The lid of a drone motor's spinning bell: it joins magnet ring, shaft and propeller hub, and should draw air through the motor. Datum: top of the magnet ring, z = 0.

- Ring: 70 mm outside, 67 mm bore. Inside it, 28 magnets, 5.5 mm wide and 2.1 thick, end at z = -2.5 and need even spacing.
- Shaft: 10.005 mm, pressed in; its collar, 13 mm across and 1.5 high, bears down at z = 7.9.
- Bearing inner ring, 12.9 mm outside, top at z = -0.5.
- Fixed column, 23 mm across, top at z = -0.5; keep water out of it.
- Coils reach z = 0.22, radius 21 to 30.
- Hub: seats at z = 9.5; four M3 screws on a 20 mm circle at 45°, 7 mm deep. Two spare M3 holes on a 23 mm circle, at 90 and 270°.
- 120 N upward, 3.15 N m, 6,465 rpm.
- 6,000 a year.

Magnet ring and shaft must share one axis, so spigot and shaft bore are turned in one chucking from 6061-T6 bar. A mill then cuts the rest.

The spigot, 67.06 mm across and 4 mm long, is pressed into the ring. Notches 5.7 mm wide in its lower end take the magnets' tips and space them.

Seventeen vanes, 1.2 mm thick, stand between passages 5 mm high that open through the rim. Spinning, they throw air outward and pull more up past the coils. The underside is at z = 0.8, which leaves the coils 0.58 mm.

The middle stays solid to a radius of about 15 mm, so all hub screws have full thread. Each carries 3.15 / (4 × 0.010) = 79 N from the torque.

A skirt with a 24.2 mm bore hangs to z = -1.7 and overlaps the column by 1.2 mm, to shed water. A small nose presses on the bearing's inner ring alone.

The model, in build123d:

```python
"""Rotor cap. z = 0 is the shoulder that seats on the rotor ring."""

import math
from build123d import *

LEAD_IN = 0.3
ROTOR_D, RING_Z, RING_H = 70, 21.5, 18
RING_BORE = 67
STACK = 15
STATOR_Z = 22
POLES = 28
NOTCH_W = 5.7
SHAFT_D = 10
CAP_Z = RING_Z + RING_H
CAP_RIM_H, CAP_CROWN_H, CAP_H, CAP_PAD_D = 7, 8.9, 9.5, 32
VANES, VANE_W, VANE_ANGLE, FAN = 17, 1.2, 7, (0.8, 5.8)
SPIGOT_L, SPIGOT_BORE, CAP_HUB_D, SKIRT_BORE, SKIRT_L, CAP_NOSE_D, CAP_NOSE_L = 4, 64.6, 28, 24.2, 1.7, 12.4, 0.5
PASSAGE_CORNER, SLOTTER_D, SLOTTER_IN, SLOTTER_OUT = 2.6, 8, (30.7, 0.95), (36.6, 2.2)  # the windows' flanks are hollow
PRESS = 0.03
CAP_BORE = SHAFT_D - 0.02
COLLAR_D = 13
COLLAR_H = 1.5
HUB_CIRCLE_D = 20
SPARE_CIRCLE_D, SPARE_THREAD = 23, 4  # two more M3 holes in the cap, for other hubs


def polar(r, angle):
    return r * math.cos(math.radians(angle)), r * math.sin(math.radians(angle))


def tan(angle):
    return math.tan(math.radians(angle))


def turned(profile):
    """A body of revolution about Z from its corners (radius, z)."""
    with BuildPart() as body:
        with BuildSketch(Plane.XZ):
            Polygon(*profile, align=None)
        revolve(axis=Axis.Z)
    return body.part


def pins(places, d, z0, z1, draft=0.0):
    """Round bodies from z0, where they are d across, to z1."""
    with BuildPart() as body:
        with BuildSketch(Plane.XY.offset(z0)):
            with Locations(*places):
                Circle(d / 2)
        extrude(amount=z1 - z0, taper=draft)
    return body.part


HUB_SCREWS = [polar(HUB_CIRCLE_D / 2, 45 + 90 * k) for k in range(4)]
SPARE_HOLES = [(0, s * SPARE_CIRCLE_D / 2) for s in (1, -1)]


def fan_passage():
    """The room between two vanes, about +X."""
    half = 180 / VANES
    apex = VANE_W / 2 / math.sin(math.radians(half))
    with BuildSketch() as plan:
        Polygon((apex, 0), (apex + 40, -40 * tan(half)), (apex + 40, 40 * tan(half)), align=None)
        with Locations(Rot(0, 0, 180)):
            Circle(SPIGOT_BORE / 2, mode=Mode.INTERSECT)
        fillet(plan.vertices(), PASSAGE_CORNER)
    return plan.sketch


r, spigot, bore, c = ROTOR_D / 2, (RING_BORE + 2 * PRESS) / 2, CAP_BORE / 2, LEAD_IN
with BuildSketch() as window:
    add(fan_passage())
    for x, half in (SLOTTER_IN, SLOTTER_OUT):
        with Locations((x, 0)):
            SlotCenterToCenter(2 * half, SLOTTER_D, rotation=90)
with BuildPart() as cap:
    add(turned([(bore, -CAP_NOSE_L), (CAP_NOSE_D / 2, -CAP_NOSE_L), (CAP_NOSE_D / 2, FAN[0]), (SKIRT_BORE / 2, FAN[0]), (SKIRT_BORE / 2, -SKIRT_L),
                (CAP_HUB_D / 2, -SKIRT_L), (CAP_HUB_D / 2, FAN[0]), (SPIGOT_BORE / 2, FAN[0]), (SPIGOT_BORE / 2, -SPIGOT_L), (spigot - c, -SPIGOT_L),
                (spigot, c - SPIGOT_L), (spigot, 0), (r, 0), (r, CAP_RIM_H - c), (r - c, CAP_RIM_H), (CAP_PAD_D / 2 + 1, CAP_CROWN_H), (CAP_PAD_D / 2, CAP_H),
                (COLLAR_D / 2 + 0.1, CAP_H), (COLLAR_D / 2 + 0.1, CAP_H - COLLAR_H - 0.1), (bore + c, CAP_H - COLLAR_H - 0.1), (bore, CAP_H - COLLAR_H - 0.1 - c)]))
    with BuildSketch(Plane.XY.offset(FAN[0])):
        with PolarLocations(0, VANES, VANE_ANGLE + 180 / VANES):
            add(window.sketch)
    extrude(amount=FAN[1] - FAN[0], mode=Mode.SUBTRACT)
    # notches in the spigot space the magnets
    with BuildSketch(Plane.XY.offset(STATOR_Z + STACK - CAP_Z)):
        with PolarLocations(RING_BORE / 2, POLES):
            Rectangle(5, NOTCH_W)
    extrude(amount=-SPIGOT_L, mode=Mode.SUBTRACT)
    add(pins(HUB_SCREWS, 3, FAN[0], CAP_H), mode=Mode.SUBTRACT)
    add(pins(SPARE_HOLES, 3, CAP_H - SPARE_THREAD, CAP_H), mode=Mode.SUBTRACT)
    add(pins(SPARE_HOLES, 2.5, CAP_H - SPARE_THREAD - 1.5, CAP_H), mode=Mode.SUBTRACT)

result = cap.part
```
